- A swinging door in the side of a machine base; it closes the electrical space and carries two cooling fans.
- Datum: pivot axis, outer face, mid-height.
- Opening: 480 mm high. The hinge post is 28 mm behind the pivot; the next door starts 478.5 mm ahead of it.
- Pivots: 8 mm shoulders at top and bottom, 12 mm behind the face. A 2 mm washer lies under the door.
- Stop bar: 28 mm behind the face, from 457 mm onward.
- Latch: needs a 22 x 76 mm hole; its tongue reaches 56 mm and must catch behind the stop bar.
- Fans: 120 mm square, 0.55 kg each, four M4 screws on a 105 mm square. Their outside guards are 136 mm square.
- Indoors, 20 a year.

The door has to be stiff enough for 1.1 kg of fans, yet light on two small pivots. A folded tray of 1.5 mm DC01 does that: 500.5 x 476 mm with 28 mm flanges on all four sides. The flanges stiffen the face, take the pivots and land on the stop bar. The corners stay open, so nothing is welded.

476 mm leaves 2 mm at top and bottom for the washer. The pivot holes are 8.3 mm, 12 behind the face and 25 from the edge.

The latch hole is centred 415.5 mm from the pivot. The tongue then ends at 471.5 and overlaps the stop bar by 14.5 mm. The two 115 mm fan openings sit at 163 and 301 mm, which leaves 2 mm between the guards. All holes are laser-cut before folding; powder coat follows.

CAD program (build123d, mm):

```python
"""Fan door."""

from dataclasses import dataclass, replace
from functools import cache
from build123d import *

Y = Vector(0, 1, 0)
Z = Vector(0, 0, 1)
CUT = Mode.SUBTRACT
HANGING = (Align.CENTER, Align.CENTER, Align.MAX)
CLEARANCE = {3: 3.4, 4: 4.5, 5: 5.5, 6: 6.6, 8: 9}
HEADS = {
    "Cap": {3: (5.5, 3), 4: (7, 4), 5: (8.5, 5), 6: (10, 6), 8: (13, 8)},
    "Button": {4: (7.6, 2.2), 5: (9.5, 2.75), 6: (10.5, 3.3), 8: (14, 4.4)},
    "Countersunk": {4: (8.96, 2.48), 5: (11.2, 3.1), 8: (17.92, 4.96)},
}
COUNTERBORE = {3: 6.5, 4: 8, 5: 10, 6: 11, 8: 15}


def at(point, out=Z, across=None):
    """A place whose z axis points along out, and whose x axis along across."""
    return Location(Plane(origin=point, z_dir=out, x_dir=across))


@dataclass(frozen=True)
class Screws:
    """A pattern of like screws. Each place is a head's seat, with the shank toward -z; grip is what it clamps."""

    head: str
    d: int
    length: int
    grip: float
    places: tuple

    @property
    def name(self):
        return f"{self.head} screw M{self.d}x{self.length}"

    def moved(self, *frames):
        return replace(self, places=tuple(frame * place for frame in frames for place in self.places))

    def seen_from(self, frame):
        return self.moved(frame.inverse())


def screws(head, d, length, grip, out, points, across=None):
    return Screws(head, d, length, grip, tuple(at(point, out, across) for point in points))


def grid(xs, ys, zs):
    return [(x, y, z) for x in xs for y in ys for z in zs]


def both(half, middle=0):
    return middle - half, middle + half


BASE_LOW = 120
BASE_TOP = 700
TUBE_W = 40
TUBE_H = 50
SKIN = 1.5
OPENING_H = BASE_TOP - BASE_LOW - 2 * TUBE_H
MULLION_Y = 1080
STEEL_DOOR_DEEP, DOOR_GAP, PIVOT_WASHER = 28, 3, 2
PIVOT_IN = 25
PIVOT_BACK = 12
STEEL_DOOR_H = OPENING_H - 2 * PIVOT_WASHER
LATCH_IN, LATCH_HOLE = 60, (22, 76)
SEAM_Y = (TUBE_H + MULLION_Y - TUBE_W / 2) / 2
SIDE_DOOR_W = SEAM_Y - TUBE_H - 1.5 * DOOR_GAP
FAN_HOLES = 105
FAN_BORE = 115
FANS_X = both(69, 232)
FAN_SCREWS = screws("Cap", 4, 12, 4 + SKIN, -Z, grid(both(FAN_HOLES / 2), both(FAN_HOLES / 2), [-4]))


def block(xs, ys, zs, mode=Mode.ADD):
    """A box between the given faces."""
    with Locations((min(xs), min(ys), min(zs))):
        Box(abs(xs[1] - xs[0]), abs(ys[1] - ys[0]), abs(zs[1] - zs[0]), align=Align.MIN, mode=mode)


def boss(d, length, *places, mode=Mode.ADD):
    """A round that rises from each place."""
    with Locations(*places):
        Cylinder(d / 2, length, align=(Align.CENTER, Align.CENTER, Align.MIN), mode=mode)


def bore(d, depth, *places):
    """A flat-bottomed hole that sinks from each place."""
    with Locations(*places):
        Cylinder(d / 2, depth, align=HANGING, mode=CUT)


def clearance(pattern, sink=0, depth=None):
    """Clearance holes for the screws, with a counterbore that is sink deep or with their countersink."""
    hole = CLEARANCE[pattern.d]
    bore(hole, depth or pattern.grip, *pattern.places)
    if sink:
        boss(COUNTERBORE[pattern.d], sink, *pattern.places, mode=CUT)
    if pattern.head == "Countersunk":
        rim = HEADS["Countersunk"][pattern.d][0]
        with Locations(*pattern.places):
            Cone(hole / 2, rim / 2, (rim - hole) / 2, align=HANGING, mode=CUT)


def folded(plane, points, thickness):
    """The section of a bent sheet. The points are the corners of one face, the metal lies to their left, and the inside radius is one thickness."""
    corners = [Vector(*point) for point in points]
    ways = [(b - a).normalized() for a, b in zip(corners, corners[1:])]
    lefts = [Z.cross(way) for way in ways]
    others = [corner + (a + b) * (thickness / (1 + a.dot(b))) for corner, a, b in zip(corners, lefts[:1] + lefts, lefts + lefts[-1:])]
    with BuildSketch(plane) as section:
        with BuildLine():
            Polyline(*corners, *reversed(others), close=True)
        make_face()
        for k in range(1, len(corners) - 1):
            inner, outer = (others[k], corners[k]) if ways[k - 1].cross(ways[k]).Z > 0 else (corners[k], others[k])
            fillet(section.vertices().sort_by_distance(inner)[0], thickness)
            fillet(section.vertices().sort_by_distance(outer)[0], 2 * thickness)
    return section.sketch


def tray(length, width, depth, thickness):
    """A sheet lying on z = 0 with four flanges bent up toward +z, and open corners."""
    for plane, span, other in ((Plane.XZ, length, width), (Plane.YZ, width, length)):
        section = folded(plane, [(-span / 2, depth), (-span / 2, 0), (span / 2, 0), (span / 2, depth)], thickness)
        extrude(section, amount=other / 2 - 2 * thickness, both=True)


def steel_door(width):
    """A tray with its face on z = 0 and its pivot over the origin; the free edge lies toward +x."""
    with BuildPart() as door:
        tray(width, STEEL_DOOR_H, STEEL_DOOR_DEEP, SKIN)
    add(door.part.moved(Pos(width / 2 - PIVOT_IN, 0, 0)))
    bore(8.3, STEEL_DOOR_H, at((0, STEEL_DOOR_H / 2, PIVOT_BACK), Y))
    block(both(LATCH_HOLE[0] / 2, width - PIVOT_IN - LATCH_IN), both(LATCH_HOLE[1] / 2), (0, SKIN), CUT)


@cache
def make_fan_door():
    with BuildPart() as door:
        steel_door(SIDE_DOOR_W)
        boss(FAN_BORE, SKIN, *[Pos(x, 0, 0) for x in FANS_X], mode=CUT)
        clearance(FAN_SCREWS.moved(*[Pos(x, 0, 0) for x in FANS_X]))
    return door.part


result = make_fan_door()
```
